An open bearing end on a robot's hip has to be closed against snow and grit. It carries no load, only a knock now and then.

The bearing lies in a plate. Seen from outside, a bore of 25 mm leads 2 mm down to the bearing, and the shaft ends level with the bearing's face. Neither the inner ring nor the shaft may be touched, since they turn. The plate's edge runs round the same axis at 20 mm radius. One M3 thread goes through the plate 22 mm above the axis, for an 8 mm button screw. A user should be able to take the cap off with one key. Quantity: 20 a year.

With a single screw off to one side, something else has to centre the cap. A boss of 24.6 mm drops into the 25 mm bore. It is 1.2 mm high, so 0.8 mm stays free to the turning ring and shaft.

The cap is 4 mm thick and printed in PA12, which needs no tool for twenty a year. Its outline follows the plate's 20 mm edge round the bearing and runs up to a 9 mm radius round the screw, so nothing overhangs to catch.

The outer edge has a 2 mm chamfer, which lets things slide off in a knock. The button head is 1.65 mm high and sits in a 2 mm counterbore, so it doesn't stand out. The 2 mm left under it are enough for a screw that only holds a cover.

The model, in FreeCAD:

```python
"""Idler cap. The bearing's axis is the y axis, z points up, and the plate's outer face lies at y = 62."""

import math
import FreeCAD as App
import Part
from FreeCAD import Vector

CLEARANCE = {2.5: 2.9, 2.9: 3.4, 3: 3.4, 4: 4.5, 5: 5.5, 6: 6.6, 8: 9, 10: 10.5}
COUNTERBORE = {2.9: 6.5, 3: 6, 4: 8, 5: 9, 6: 11, 8: 14.5}
BEARINGS = {"688": (8, 16, 5), "6900": (10, 22, 6), "6000": (10, 26, 8), "7000": (10, 26, 8), "6001": (12, 28, 8)}  # bore, outside, width


def polar(r, angle):
    return (r * math.cos(math.radians(angle)), r * math.sin(math.radians(angle)))


IDLER_Y, IDLER, IDLER_R = 52, 10, 20
spot, m, grip = (0, 22), 3, 2


def belt_face(y, discs):
    """What a belt would enclose round the discs (x, z, radius), which are listed anticlockwise."""
    def tangent(a, b):
        return math.degrees(math.atan2(b[1] - a[1], b[0] - a[0]) - math.acos((a[2] - b[2]) / math.dist(a[:2], b[:2])))

    def point(disc, angle):
        x, z = polar(disc[2], angle)
        return Vector(disc[0] + x, y, disc[1] + z)

    following = [*discs[1:], discs[0]]
    runs = [tangent(a, b) for a, b in zip(discs, following)]
    edges = []
    for disc, onward, before, after in zip(discs, following, [runs[-1], *runs[:-1]], runs):
        middle = before + (after - before) % 360 / 2
        edges.append(Part.Arc(point(disc, before), point(disc, middle), point(disc, after)).toShape())
        edges.append(Part.LineSegment(point(disc, after), point(onward, after)).toShape())
    return Part.Face(Part.Wire(edges))


face = IDLER_Y + IDLER
thickness = 4
top = face + thickness

part = belt_face(face, [(0, 0, IDLER_R), (*spot, 9)]).extrude(Vector(0, thickness, 0))
part = part.makeChamfer(2, [e for e in part.Edges if abs(e.CenterOfMass.y - top) < 1e-3])

boss = Part.makeCylinder((BEARINGS["6001"][1] - 3.4) / 2, 1.2, Vector(0, face, 0), Vector(0, -1, 0))  # centres it in the bearing's lip
part = part.fuse(boss).removeSplitter()

# Through the piece under the head; counterbored where it is thicker than the grip.
head = Vector(spot[0], top, spot[1])
hole = Part.makeCylinder(CLEARANCE[m] / 2, thickness, head, Vector(0, -1, 0))
counterbore = Part.makeCylinder(COUNTERBORE[m] / 2, thickness - grip, head, Vector(0, -1, 0))
part = part.cut(hole).cut(counterbore)

result = part.removeSplitter()
Part.show(result)
```
